One cross member of a tipping tray's frame takes the push of the lifting link. It spans two side rails, to which it will be welded, and lies flat under a plastic tray.

Datum: the middle of its length, x along it, z up from its underside.
- Side rails: 15 mm high, inner faces at x ±174.5.
- Tray: flat underside at z 15, with ribs that leave 30.4 mm between them.
- Lug below: at x -64, with a seat 30.6 mm wide and two M5 threads pointing up, 14 mm apart across the member. The fitter tightens these from above, before the tray goes on.

The lug pushes up with 130 N in normal use and 800 N if the tray jams in mid-stroke. Mass counts, because the drive lifts it with every parcel. Yearly need: 1,500, for indoor use.

Height and width are nearly given, so the question is what fills them. A solid 30 × 15 mm bar would weigh 1.2 kg; a tube with 1.5 mm walls weighs 0.33 kg. I take the tube, sawn to 349 mm, because it is a stock section, and in S355, because a jam needs its strength and it still welds easily. The order must name the grade, since this size is mostly stocked in softer steel. Paint follows after welding.

The screws must not crush the tube. Their heads therefore bear inside, on the lower wall: 6 mm holes there, and 9.5 mm holes above them that let the heads and the key through.

Those holes sit where the bending is greatest. In a jam, 800 N at 110.5 mm from one end gives 60 N m if the ends are taken as free. With the holes deducted the section modulus is about 260 mm³, so the stress is 232 MPa, right at the 235 MPa at which S235 yields. The welded ends lower it somewhat. Still, a margin of 1% is too little for a jam, since the tolerance of the wall alone can use it up. Hence the S355: in the same section its yield of 355 MPa leaves a factor of 1.5 and adds no mass. In normal use the stress is about 38 MPa.

The model, in FreeCAD:

```python
"""Lift rail."""

import FreeCAD as App
import Part
from FreeCAD import Vector

SHAFT_L = 28
HEAD_SCREW = 7
TILT_X = -84
CRANK_T = 14
CRANK_X = TILT_X + SHAFT_L - CRANK_T
LUG_T = 16
LUG_X = CRANK_X + CRANK_T - LUG_T
RAIL = 15
WIDE_RAIL = 30
RAIL_WALL = 1.5
RAIL_R = 2
CRADLE_X = 182
RAIL_L = 2 * CRADLE_X - RAIL


def rounded_bar(width, length, inset=0.0):
    """Bar along x with rounded long edges, its sides moved in by inset."""
    bar = Part.makeBox(length, width - 2 * inset, RAIL - 2 * inset,
                       Vector(-length / 2, -width / 2 + inset, inset))
    long_edges = [e for e in bar.Edges if e.BoundBox.XLength > length / 2]
    return bar.makeFillet(RAIL_R - inset, long_edges)


def drill(shape, z, points, d, depth):
    """Holes from level z, upwards."""
    return shape.cut([Part.makeCylinder(d / 2, depth, Vector(x, y, z)) for x, y in points])


def sides(points):
    """The points and their mirror images in the second coordinate."""
    return [(x, s * y) for x, y in points for s in (1, -1)]


def rail(width, length):
    """Box tube along x, lying on z = 0."""
    return rounded_bar(width, length).cut(rounded_bar(width, length, RAIL_WALL))


LIFT_RAIL_HOLES = sides([(LUG_X + LUG_T / 2, HEAD_SCREW)])
ACCESS_D = 9.5
SET_D = 6


def bolted_rail(holes):
    """The screws bear inside, on the lower wall."""
    tube = rail(WIDE_RAIL, RAIL_L)
    tube = drill(tube, 0, holes, SET_D, RAIL / 2)
    tube = drill(tube, RAIL / 2, holes, ACCESS_D, RAIL / 2)
    return tube


def make_lift_rail():
    """Of S355: a jam of the tray would bring S235 to its yield at the holes."""
    return bolted_rail(LIFT_RAIL_HOLES)


result = make_lift_rail()
Part.show(result)
```
